Eight 6 mm heat pipes lie half sunk in a flat copper plate, 66 mm wide, that is heated from below. Design the block that closes over them, holds them down and brings heat to their upper halves.

Take the plate's top face as z = 0, with its centre as origin and x along the pipes. The pipe axes lie in that face at y = ±4, ±12, ±20 and ±28. All eight are straight only between x = -20.5 and 20.5. Beyond that every second pipe turns up on a 13.5 mm centreline radius, and the nearest upright legs have their inner faces at x = ±31. The block comes down between them.

Fins begin at z = 14, and assembly needs at least 6 mm free below them for a loose spacer. Joints are soldered at up to 180 °C with 0.05 mm a side round the pipes. The block carries no load in service. Yearly need: 3,000.

The block exists to conduct, so it is copper, milled from flat bar in two set-ups: one for the flat top, one for the grooved face.

I make it 42 mm long, which reaches 0.5 mm into the bends at each end. There a pipe has risen only 0.5² / 27 = 0.01 mm, well inside the solder gap, so the whole straight run that the eight pipes share is covered. The width is 66 mm, to match the plate.

Eight half-round grooves of 6.1 mm fit over the pipes. The lands between them are 1.9 mm wide and, with the two edges, give 722 mm² of soldered copper through which heat crosses from the plate. A thickness of 7 mm leaves 3.95 mm over the pipes to carry it round, and 7 mm free under the fins for the spacer.

The block is the same both ways round, so it can't be fitted the wrong way round.

CAD program (CadQuery, mm):

```python
"""Cover, drawn upside down: its flat top lies on z = 0, and the grooved face that meets the plate is at z = 7."""

import cadquery as cq

PIPE_D = 6
PIPE_COUNT = 8
PIPE_PITCH = 8
SOLDER_GAP = 0.05  # a side
SEAT_D = PIPE_D + 2 * SOLDER_GAP
COVER_LENGTH = 42
PLATE_WIDTH = 66
COVER_THICK = 7
PIPE_YS = [(i - (PIPE_COUNT - 1) / 2) * PIPE_PITCH for i in range(PIPE_COUNT)]
length = COVER_LENGTH
thick = COVER_THICK

seats = (
    cq.Workplane("YZ")
    .pushPoints([(y, thick) for y in PIPE_YS])
    .circle(SEAT_D / 2)
    .extrude(length / 2, both=True)
)

result = (
    cq.Workplane("XY")
    .box(length, PLATE_WIDTH, thick, centered=(True, True, False))
    .cut(seats)
)
```
